- Connects the protective earth of a motor's power plug to its aluminium shell. 100,000 needed a year.
- Datum: the shell's outer face, z outwards. The wall is about 3.5 mm thick here, with an M2 tapped hole that opens to 2.4 mm across for its first 0.9 mm.
- The plastic socket that goes on afterwards leaves a round pocket 3.8 mm across and 1.6 mm high, then a 1.2 mm hole.
- The plug's contact takes a 1 mm pin. Phase pins end at z = 5.8; earth must meet before them. The surrounding shroud ends at z = 7.2.
- The earth core of the cable is 0.5 mm².

Earth should not depend on a soldered joint or a loose tag inside the motor, so pin and screw are one piece. It is headed from brass wire: the pin is extruded, the collar upset and trimmed, and the thread rolled.

The 1 mm pin has 0.79 mm² of section, more than the cable's 0.5 mm². It ends at z = 6.3, so it meets its contact 0.5 mm before the phases and stays 0.9 mm inside the shroud.

The collar is a hexagon, 3 mm across flats and 1.5 mm high. A key can tighten it, and at 3.46 mm over its corners it fits the round pocket. It seats on the metal round the 2.4 mm opening, which also swallows the thread's run-out.

The M2 thread is 3.4 mm long, about the thickness of the wall. Past the opening, 2.5 mm of it holds, about six turns. Silver plating keeps the contact resistance low.

The model, in build123d:

```python
"""Earth pin. Screws into the shell, and stands higher than the phase pins so that it meets first."""

from build123d import *

PIN_D = 1
PIN_TOP = 5.8
EARTH_HEX, EARTH_HEX_H, EARTH_THREAD_L, EARTH_LEAD = 3, 1.5, 3.4, 0.5
STANDING = (Align.CENTER, Align.CENTER, Align.MIN)

with BuildPart() as pin:
    with BuildSketch():
        RegularPolygon(EARTH_HEX / 2, 6, major_radius=False)
    extrude(amount=EARTH_HEX_H)
    Cylinder(PIN_D / 2, PIN_TOP + EARTH_LEAD, align=STANDING)
    Cylinder(1, EARTH_THREAD_L, align=(Align.CENTER, Align.CENTER, Align.MAX))
    chamfer(pin.edges().group_by(Axis.Z)[-1] + pin.edges().group_by(Axis.Z)[0], 0.2)

result = pin.part
```
